- Lower half of a split inner race, in the slew bearing of a desk lamp arm. It closes the bearing after the balls are in, and limits the slew.
- Datum: slew axis, ball centres at z = 0. Balls: 36 of 6 mm on a 109.2 mm circle.
- It is drawn up against a shim whose underside is at z −2.2. The turntable's round spigot, 94 mm across, stands inside it above that level.
- Four M3 screws, radius 43.5, every 90°, one of them at the back, entering from below.
- The fixed housing has a bore of radius 56. Its recess, radius 58.3 and z −6 to −4.3, spans 194° centred on the back. The slew must stop at ±92°.
- Leads move inside radius 39; a tray lies at z −6.8.
- Loads: 1.65 N·m overturning, 1.75 N·m from a stalled drive at the stop.
- Indoors. 10 a year.

The ring is printed in PLA with the race facing up, so the groove comes out without support. Its flank has a 4.5 mm radius and meets the ball at about 45°, matching a race half above.

A bore of 94.6 mm slips over the spigot with 0.3 mm all round. That only guides the ring, since the race has just 0.03 mm of air to each ball. The balls centre it, while the four screws are drawn up evenly, a little at a time, and the bearing is turned. Below the bore, a 3.8 mm flange runs in to radius 39 and takes the four screws. Their heads are countersunk, because only 0.8 mm separates the ring from the tray.

The slew stop is part of the ring: a tab 10° wide, 1.4 mm thick and out to radius 58. In a 194° recess it leaves 92° each way, with 0.3 mm of air above and outside. A stalled drive presses it with 1.75 / 0.057 = 31 N, about 6 MPa in bending at its root.

CAD program (CadQuery, mm):

```python
"""Race ring. The lower half of the inner race, with the tab that stops the slew; z = 0 is 42 below the ball centres, and the back is at -x"""

import math
import cadquery as cq


def polar(radius, angle):
    return radius * math.cos(math.radians(angle)), radius * math.sin(math.radians(angle))


M3_CLEAR = 3.4
COUNTERSINK = 6.8
LEAD_IN = 0.4
SLIP = 0.3  # play of a printed or laser-cut fit
BALL_D = 6
BALL_CIRCLE = 54.6
BALL_Z = 42
RACE_R, RACE_PLAY = 4.5, 0.03  # each flank's radius, and its air to the ball
SHIM_T = 0.6  # printed thicker or thinner, it sets the bearing's play
RACE_GAP = 1.4  # from the ball circle to each land
INNER_LAND = BALL_CIRCLE - RACE_GAP
RACE_BOTTOM, RACE_BORE = 36, 39
RACE_SPIGOT, RACE_SPIGOT_H = 47, 1.6
TABLE_BOLTS = [polar(43.5, 90 * k) for k in range(4)]
STOP_TAB_R, STOP_TAB_H, STOP_TAB_ARC = 58, 1.4, 10  # at the back of the race ring; it runs in the recess of the fixed housing


def flank(outward, upward, root=0):
    """One flank of a ball race as (r, z): at its root, where the ball bears, and at its land."""
    contact = (BALL_D / 2 + RACE_PLAY) / math.sqrt(2)
    behind = RACE_R / math.sqrt(2) - contact

    def reach(across):
        return math.sqrt(RACE_R**2 - (across + behind) ** 2) - behind

    return [(BALL_CIRCLE + outward * r, BALL_Z + upward * z) for r, z in ((reach(root), root), (contact, contact), (RACE_GAP, reach(RACE_GAP)))]


seat, bore, race = BALL_Z - RACE_SPIGOT_H - SHIM_T, RACE_SPIGOT + SLIP, flank(-1, -1)
ring = (
    cq.Workplane("XZ")
    .moveTo(*race[-1])
    .threePointArc(race[1], race[0])
    .lineTo(bore + LEAD_IN, BALL_Z)
    .lineTo(bore, BALL_Z - LEAD_IN)
    .lineTo(bore, seat)
    .lineTo(RACE_BORE, seat)
    .lineTo(RACE_BORE, RACE_BOTTOM)
    .lineTo(INNER_LAND - LEAD_IN, RACE_BOTTOM)
    .lineTo(INNER_LAND, RACE_BOTTOM + LEAD_IN)
    .close()
    .revolve(360, (0, 0, 0), (0, 1, 0))
)

start, end = 180 - STOP_TAB_ARC / 2, 180 + STOP_TAB_ARC / 2
stop_tab = (
    cq.Workplane("XY", origin=(0, 0, RACE_BOTTOM))
    .moveTo(*polar(RACE_SPIGOT, start))
    .lineTo(*polar(STOP_TAB_R, start))
    .threePointArc(polar(STOP_TAB_R, 180), polar(STOP_TAB_R, end))
    .lineTo(*polar(RACE_SPIGOT, end))
    .close()
    .extrude(STOP_TAB_H)
)

underside = cq.Plane(origin=(0, 0, RACE_BOTTOM), xDir=(1, 0, 0), normal=(0, 0, -1))
result = (
    ring.union(stop_tab)
    .copyWorkplane(cq.Workplane(underside))
    .pushPoints(TABLE_BOLTS)
    .cskHole(M3_CLEAR, COUNTERSINK, 90)
)
```
